Design the pivot that an instrument arm swings on. It stands on an 8 mm thick aluminium slide; take the slide's top as datum. The slide has a 10 mm seat, 3.3 mm deep, and an M6 x 16 screw comes up through it from below. A stainless fork with a 14 mm bore, 34 mm deep, turns on the post and rests on the slide. The fork's M5 lock screw points at the post's axis 26 mm up. It must clamp the fork at any angle and, when slackened slightly, still stop it from being lifted off. The arm's weight and a hand on its top put up to 3.5 N m on the post. Play shows at the needle, so keep it small. 300 a year.

Brass runs against a stainless fork without the galling that stainless on stainless risks, and it turns easily. The post is 13.97 mm in diameter for 0.03 mm of play, and 32 mm tall, which leaves 2 mm above it so that the fork rests on the slide and not on the post.

A groove 5.2 mm wide and 11 mm across its floor sits at 26 mm. The lock screw bears on the floor, and the groove's sides keep the fork on when the screw is eased. Even if the full 3.5 N m reached the groove, the stress there would be 3500 / 131 = 27 MPa.

A 9.98 mm spigot, 3 mm long, centres the post in the slide. The M6 thread is 13 mm deep; the screw uses 11, so it clamps before it bottoms.

CAD program (CadQuery, mm):

```python
"""Swivel post."""

import cadquery as cq

PITCH = {2: 0.4, 2.5: 0.45, 3: 0.5, 4: 0.7, 5: 0.8, 6: 1}  # ISO metric coarse
TAP_DRILL = {2: 1.6, 2.5: 2.05, 3: 2.5, 4: 3.3, 5: 4.2, 6: 5}
PLAY = 0.03
CLOSE = 0.02  # fits that locate
PIVOT_D, PIVOT_H, GROOVE_D, GROOVE_W, GROOVE_Z, POST_THREAD = 14, 32, 11, 5.2, 26, 13
PIVOT_SEAT_D, PIVOT_SEAT_H = 10, 3  # the post's spigot in the slide


def tap(body, origin, d, depth):
    start = cq.Workplane("XY", origin=origin)
    thread = start.circle(d / 2).extrude(depth)
    pilot = start.circle(TAP_DRILL[d] / 2).extrude(depth + 2 * PITCH[d])
    return body.cut(thread).cut(pilot)


post = (
    cq.Workplane("XY", origin=(0, 0, -PIVOT_SEAT_H))
    .circle((PIVOT_SEAT_D - CLOSE) / 2)
    .extrude(PIVOT_SEAT_H)
    .faces(">Z")
    .workplane()
    .circle((PIVOT_D - PLAY) / 2)
    .extrude(GROOVE_Z - GROOVE_W / 2)
    .faces(">Z")
    .workplane()
    .circle(GROOVE_D / 2)
    .extrude(GROOVE_W)
    .faces(">Z")
    .workplane()
    .circle((PIVOT_D - PLAY) / 2)
    .extrude(PIVOT_H - GROOVE_Z - GROOVE_W / 2)
    .faces("<Z")
    .chamfer(0.3)
    .faces(">Z")
    .chamfer(0.5)
)
post = tap(post, (0, 0, -PIVOT_SEAT_H), 6, POST_THREAD)

result = post
```
